A battery pack's front plate and rear panel need a tie at the top, one that also carries the 13 N cover as it slides off rearward, and that lifts straight up when batteries are changed. In mm, x from the centre plane, y from the pack's face, z from the table: the cover's underside runs at z 213.2 from y 22; the front plate offers a flange with its top at z 209.2, ending at y 41, and an M3 thread at x 0, y 35; the rear panel's inner face is at y 398.5, with an M3 screw coming through at x 0, z 204.2 and a gap 30 wide in its top flange; a lip in front ends at y 25. Used indoors, 3,000 a year.

The rail must be flush on top, or the cover would catch on it. It is a shallow channel of 1.0 mm galvanised sheet, laser cut and bent, with its top at z 213.2.

It is 28 mm wide, which leaves 1 mm a side in the rear panel's gap. Flanges 10 mm deep keep it straight over more than 350 mm. They start at y 43, behind the front plate's flange, and only the flat web runs on to y 26, just clear of the lip.

At the front, a cup 3 mm deep reaches down to the plate's flange at z 209.2. It supports the rail there and also sinks a pan head 2.4 mm high below the cover's path.

At the rear, a tab 15 mm deep turns down against the panel's inner face and holds a clinch nut for the screw from outside. With both screws out, nothing hooks over the rail and it lifts off. The front hole is 4 mm, to take up bending errors.

CAD program (CadQuery, mm):

```python
"""Top rail. Channel that ties the end panels and carries the cover home; it is screwed from above and behind, and lifts straight off."""

import cadquery as cq

HEIGHT = 216
DEPTH = 400
SHEET = 1.0
COVER_T = 0.8
BEND_R = 1.0
CORNER_R = 3  # free corners that hands and leads meet
RELIEF = 2.5
FLANGE, SCREW_IN = 15, 9  # width of a flange, and its screw line from the outer face
CLINCH_HOLE = {3: 4.2, 4: 5.4}
WIDE_HOLE = 4  # for M3, where bends or shrinkage lie between the holes
CASE_INSET = 2  # the cover lies this far inside the bezel's rim
REAR_T = 1.5
REAR_Y = DEPTH - REAR_T  # inner face of the rear panel
COVER_Z = HEIGHT - CASE_INSET
FRAME_Z = COVER_Z - COVER_T
RAIL_W, RAIL_H = 28, 10
RAIL_Y, RAIL_FLANGE_Y = 26, 43  # its web starts behind the bezel's lip, its flanges behind the front plate's
RAIL_CUP_H = 3  # sinks the front screw's head under the cover
FRONT_TOP = FRAME_Z - SHEET - RAIL_CUP_H
CUP_D = 8


def block(width, y0, y1, z0, z1):
    """A block centred on the rail's middle plane."""
    return cq.Workplane("XY", origin=(0, y0, z0)).box(width, y1 - y0, z1 - z0, centered=(True, False, False))


# Channel with a flange down each side
channel_end = REAR_Y - RELIEF
channel = (
    block(RAIL_W, RAIL_FLANGE_Y, channel_end, FRAME_Z - RAIL_H, FRAME_Z)
    .edges("|Y and >Z").fillet(BEND_R + SHEET)
    .cut(
        block(RAIL_W - 2 * SHEET, RAIL_FLANGE_Y, channel_end, FRAME_Z - RAIL_H, FRAME_Z - SHEET)
        .edges("|Y and >Z").fillet(BEND_R)
    )
    .edges("|X and <Z").fillet(CORNER_R)
)

# Web with the rear flange
web_w = RAIL_W - 2 * RELIEF
web = (
    block(web_w, RAIL_Y, REAR_Y, FRAME_Z - FLANGE, FRAME_Z)
    .edges("|X and >Y and >Z").fillet(BEND_R + SHEET)
    .cut(
        block(web_w, RAIL_Y, REAR_Y - SHEET, FRAME_Z - FLANGE, FRAME_Z - SHEET)
        .edges("|X and >Y and >Z").fillet(BEND_R)
    )
    .edges("|Y and <Z").fillet(CORNER_R)
    .edges("|Z and <Y").fillet(CORNER_R)
)

rail = channel.union(web)

# Round emboss for the front screw's head
screw_y = RAIL_Y + SCREW_IN
cup = cq.Solid.makeCone(CUP_D / 2, CUP_D / 2 + RAIL_CUP_H, RAIL_CUP_H, cq.Vector(0, screw_y, FRONT_TOP))
rail = rail.union(cq.Workplane(obj=cup)).cut(cq.Workplane(obj=cup.translate(cq.Vector(0, 0, SHEET))))

# Holes for the front screw and the rear clinch nut
front_hole = (
    cq.Workplane("XY", origin=(0, screw_y, FRONT_TOP))
    .circle(WIDE_HOLE / 2)
    .extrude(2 * SHEET, both=True)
)
rear_hole = (
    cq.Workplane("XZ", origin=(0, REAR_Y, FRAME_Z - SCREW_IN))
    .circle(CLINCH_HOLE[3] / 2)
    .extrude(2 * SHEET, both=True)
)

result = rail.cut(front_hole).cut(rear_hole)
```
